- Small rocking lever that stops a 1 kg die half from sliding out of its seat in a crimping press until a button is pushed. It carries no crimping force.
- Datum: its pivot, a 3 mm pin parallel to the die's axis and 45 mm below it.
- Die: round back of 82 mm diameter, with a groove round it 5.6 mm wide and 1.6 mm deep.
- It works in a slot 5.3 mm wide, whose floor is 52 mm from the die's axis.
- Button: parallel to the pin, 13 mm to the right and 4 mm below. At rest its 3.2 mm waist, 5.1 mm long, lies in the slot. Pushed in 2.8 mm, it brings up a cone that widens to 7.8 mm over 3 mm. The finger must also keep the button from falling out.
- Spring: 4 mm outside, 9 mm to the left, standing 10.5 mm below the pivot; about 6 N at 7.5 mm length.
- Two per press, 800 a year; used in rain and mud.

One flat lever does both jobs: its left end locks the die and its right end sits in the button's waist and traps it. It is milled from C45, because the outline sets how far the latch engages and releases, then hardened to 45 HRC against wear from the cone and the die.

The thickness is 5 mm, which slides freely in the 5.3 mm slot and enters the 5.6 mm groove. The tip's end slopes with the die's curve, so it reaches about 1.2 mm into the groove over its whole 3 mm length.

Pushing the button lifts the tail by 2.3 × 2.8 / 3 = 2.1 mm at 13 mm from the pivot. The tip, at 12.5 to 15.5 mm, drops at least as far and clears the die by about 1 mm. The tip's lower corner is cut away; left square, it would hit the slot's floor before the button is fully in.

A 3.2 mm hole turns freely on the pin and leaves 1.4 mm of steel above and below.

CAD program (FreeCAD, mm):

```python
"""Locking finger."""

import FreeCAD as App
import Part
from FreeCAD import Vector

BUTTON_AT = (13, -4)
WAIST_D = 3.2
FINGER_T = 5
FINGER_HOLE = 3.2
FINGER_BACK = -3
FINGER_TAIL = BUTTON_AT[1] + WAIST_D / 2
FINGER = [(15.5, FINGER_TAIL), (15.5, 1.2), (2, 3), (-7, 3), (-12.5, 7.3), (-15.5, 8.4), (-15.5, 2), (-12, FINGER_BACK), (5, FINGER_BACK), (8, FINGER_TAIL)]
outline = FINGER
thickness = FINGER_T
hole = FINGER_HOLE

points = [Vector(x, -thickness / 2, z) for x, z in outline]
profile = Part.Face(Part.makePolygon(points + [points[0]]))
plate = profile.extrude(Vector(0, thickness, 0))
plate = plate.cut(Part.makeCylinder(hole / 2, thickness + 2, Vector(0, -thickness / 2 - 1, 0), Vector(0, 1, 0)))

result = plate
Part.show(result)
```
